Under the turntable bearing of a small robot arm, a clamping piece has to press the inner ring upward against the rim of a fixed hub. The ring is 25 mm inside and 28.8 mm outside, the turning outer ring starts at 29.3 mm, and a clamp for that outer ring, with a 33 mm bore, turns at the same level. Four M3 studs, 8 mm long from the shoulders of their standoffs, come up through the piece on a 14 mm circle and end in a servo horn whose 2.5 mm deep threads start 4 mm above the bearing's lower face; a centre screw with a 5.7 mm head must pass through afterwards, and 1,000 are needed a year for dry indoor use.

Everything here lies in one plane, so a flat disc cut by laser from 5052-H32 sheet does the job with no further machining.

The thickness follows from the studs. With 2 mm of sheet and 4 mm up to the horn, an 8 mm stud has 2 mm left in the thread. A 3 mm disc would leave 1 mm, which is two turns.

The outside is 28.5 mm. That covers nearly the whole face of the inner ring, stays 0.4 mm short of the outer ring, and leaves 2.25 mm to the clamp that turns round it. The 7 mm centre hole passes the screw's head with 0.65 mm a side, and four 3.2 mm holes take the studs.

The part in FreeCAD (millimetres):

```python
"""Hub washer."""

from math import cos, radians, sin

import FreeCAD as App
import Part
from FreeCAD import Vector

T = 2
SPARE_D = 3.2  # close holes for the M3 studs
HORN_CIRCLE = 14
HORN_HOLES = [(HORN_CIRCLE / 2 * cos(radians(a)), HORN_CIRCLE / 2 * sin(radians(a))) for a in (45, 135, 225, 315)]
HUB_RIM_D = 28.5
HUB_HOLE = 7


def horn_cutout(centre_d):
    """Holes for a disc horn: four M3 on a 14 mm circle."""
    holes = [Part.makeCylinder(centre_d / 2, T + 2, Vector(0, 0, -1))]
    for x, y in HORN_HOLES:
        holes.append(Part.makeCylinder(SPARE_D / 2, T + 2, Vector(x, y, -1)))
    return holes


def make_hub_washer():
    washer = Part.makeCylinder(HUB_RIM_D / 2, T)
    return washer.cut(horn_cutout(HUB_HOLE))


result = make_hub_washer()
Part.show(result)
```
